- Sealed box behind a robot arm's base, where supply cables end and the arm's harness begins. Mortar dust, splashes, condensation.
- Datum: middle of the back face; x sideways, y up, z outward.
- Four M8 screws into the base at x ±60, y ±45.
- Harness gland M50 through the back at y 30.
- On one side a rectangular motor plug, centred 68 mm out, four M4 on 103 × 32 mm, and two M20 × 1.5 sockets. A third socket on top.
- Three M6 earth screws, each with its own lug.
- A circuit board of 200 × 120 mm hangs on the removable lid and must come away with it.
- Plugs and leads need about 240 mm of depth inside.
- 40 a year.

Sockets, plug, earth screws and lid all want threads in the wall, and the whole must be tight. Folded sheet would need welded nuts and sealed seams. A casting has the thread depth in its own wall, so I sand-cast the box in A356, with walls of 6 to 7 mm and an 8 mm back.

It is 290 × 158 mm at the back and 252 mm deep. One degree of draft widens it to about 299 × 167 mm at the mouth. The draft also tilts the floor outward, so the M12 drain sits 225 mm from the back, at the low end, and condensation runs to it.

The mouth takes the whole lid, so board and lid come off together. The corner bosses for the M6 lid screws end 26 mm below the rim, which leaves the corners free for leads. Back and rim are milled. The holes in the sloping sides are drilled in a jig, square to each face, so that the sockets' gaskets seat flat.

The four 9 mm holes for the base screws go right through the back, with 0.5 mm of room round each M8 screw. Under dry heads, splashes that creep in behind the box would get through. So I bed these heads on liquid sealant, as the lid is. It also fills the roughness of the cast face under them, and is cleaned off and laid anew whenever the screws come out.

The model, in CadQuery:

```python
"""Connector box."""

import math
import cadquery as cq

PITCH = {3: 0.5, 4: 0.7, 5: 0.8, 6: 1, 8: 1.25, 10: 1.5, 12: 1.75, 16: 2, 20: 2.5}
STOCK = 3
BOX_W = 290
BOX_H = 158
BOX_DEEP = 252
BOX_WALL = 6
BOX_WAY, BOX_WAY_D, BOX_EARTHS, TOP_SOCKET = (0, 30), 50.5, [(x, 0) for x in (120, 100, 80)], (-70, 60)
BOX_DRAIN = (0, 225)
BOX_BOLTS = [(y, z) for y in (-60, 60) for z in (-45, 45)]
LID_BOLTS = [(y, z) for y in (-135, 135) for z in (-69, 69)]
PLUG_Z, PLUG_BOLTS, DATA_SOCKETS = 68, [(u, v) for u in (-51.5, 51.5) for v in (-16, 16)], [(47, 215), (-15, 165)]
DRAFT = math.radians(1)


def shifted(spots, u, v):
    return [(a + u, b + v) for a, b in spots]


def drafted(width, height, radius, z0, z1):
    """A block with rounded corners that widens from z0 to z1 by the draft."""
    grow = (z1 - z0) * math.tan(DRAFT)
    low = cq.Sketch().rect(width, height).vertices().fillet(radius)
    high = cq.Sketch().rect(width + 2 * grow, height + 2 * grow).vertices().fillet(radius + grow)
    return cq.Workplane("XY").placeSketch(
        low.moved(cq.Location((0, 0, z0))), high.moved(cq.Location((0, 0, z1)))
    ).loft()


def box_shell():
    """The outside, with the back and the rim faced."""
    faced = cq.Workplane("XY").box(2 * BOX_W, 2 * BOX_H, BOX_DEEP, centered=(True, True, False))
    return drafted(BOX_W, BOX_H, 8, -STOCK, BOX_DEEP + STOCK).intersect(faced)


def box_core():
    sections = []
    for z, grow in ((8, 0), (BOX_DEEP + STOCK, 4.3)):
        w, h = BOX_W / 2 - BOX_WALL - 1 + grow, BOX_H / 2 - BOX_WALL + grow
        x, y = LID_BOLTS[-1][0] - 13 + grow, LID_BOLTS[-1][1] - 13 + grow
        corners = [(w, -y), (w, y), (x, y), (x, h), (-x, h), (-x, y), (-w, y), (-w, -y), (-x, -y), (-x, -h), (x, -h), (x, -y)]
        section = cq.Sketch().polygon(corners + corners[:1]).vertices().fillet(5)
        sections.append(section.moved(cq.Location((0, 0, z))))
    core = cq.Workplane("XY").placeSketch(*sections).loft()
    # the corner bosses end under the lid screws
    return core.union(drafted(BOX_W - 2 * BOX_WALL - 2.2, BOX_H - 2 * BOX_WALL - 0.2, 5, 8, BOX_DEEP - 26))


# The back and the undersides of the corner bosses meet the walls without the pattern's fillets
casting = box_shell().cut(box_core())

# Holes in the back
back = cq.Workplane("XY")
casting = (
    casting
    .cut(back.pushPoints(BOX_BOLTS).circle(9 / 2).extrude(9))  # their heads, inside the box, are bedded on liquid sealant
    .cut(back.pushPoints([BOX_WAY]).circle(BOX_WAY_D / 2).extrude(9))  # harness way
    .cut(back.pushPoints(BOX_EARTHS).circle(6 / 2).extrude(9))  # earth screws
)

# Lid screws: M6, 14 deep
core_r = (6 - PITCH[6]) / 2
full, deep = 14, 14 + 2 * PITCH[6]
lid_tap = (
    cq.Workplane("XZ")
    .polyline([
        (0, -deep - core_r * math.tan(math.radians(20))),
        (core_r, -deep),
        (core_r, -full),
        (6 / 2, -full),
        (6 / 2, 0),
        (0, 0),
    ])
    .close()
    .revolve(360, (0, 0, 0), (0, 1, 0))
    .val()
)
casting = casting.cut(
    cq.Workplane("XY", origin=(0, 0, BOX_DEEP))
    .pushPoints(LID_BOLTS)
    .eachpoint(lambda loc: lid_tap.moved(loc), True)
)

# Holes square to the drafted walls
sin, cos = math.sin(DRAFT), math.cos(DRAFT)
out, up = STOCK * sin, STOCK * (cos - 1)
BOX_SIDE = cq.Workplane(cq.Plane(origin=(BOX_W / 2 + out, 0, up), xDir=(0, 1, 0), normal=(cos, 0, -sin)))
BOX_TOP = cq.Workplane(cq.Plane(origin=(0, BOX_H / 2 + out, up), xDir=(-1, 0, 0), normal=(0, cos, -sin)))
BOX_FLOOR = cq.Workplane(cq.Plane(origin=(0, -BOX_H / 2 - out, up), xDir=(1, 0, 0), normal=(0, -cos, -sin)))

casting = (
    casting
    # plug wires
    .cut(BOX_SIDE.pushPoints([(y, PLUG_Z) for y in (-28, 0, 28)]).circle(25 / 2).extrude(9, both=True))
    # plug screws
    .cut(BOX_SIDE.pushPoints(shifted(PLUG_BOLTS, 0, PLUG_Z)).circle(4 / 2).extrude(8, both=True))
    # data sockets
    .cut(BOX_SIDE.pushPoints(DATA_SOCKETS).circle(20 / 2).extrude(8, both=True))
    .cut(BOX_TOP.pushPoints([(-TOP_SOCKET[0], TOP_SOCKET[1])]).circle(20 / 2).extrude(8, both=True))
    # drain, at the low end of the floor
    .cut(BOX_FLOOR.pushPoints([BOX_DRAIN]).circle(12 / 2).extrude(8, both=True))
)

result = casting
```
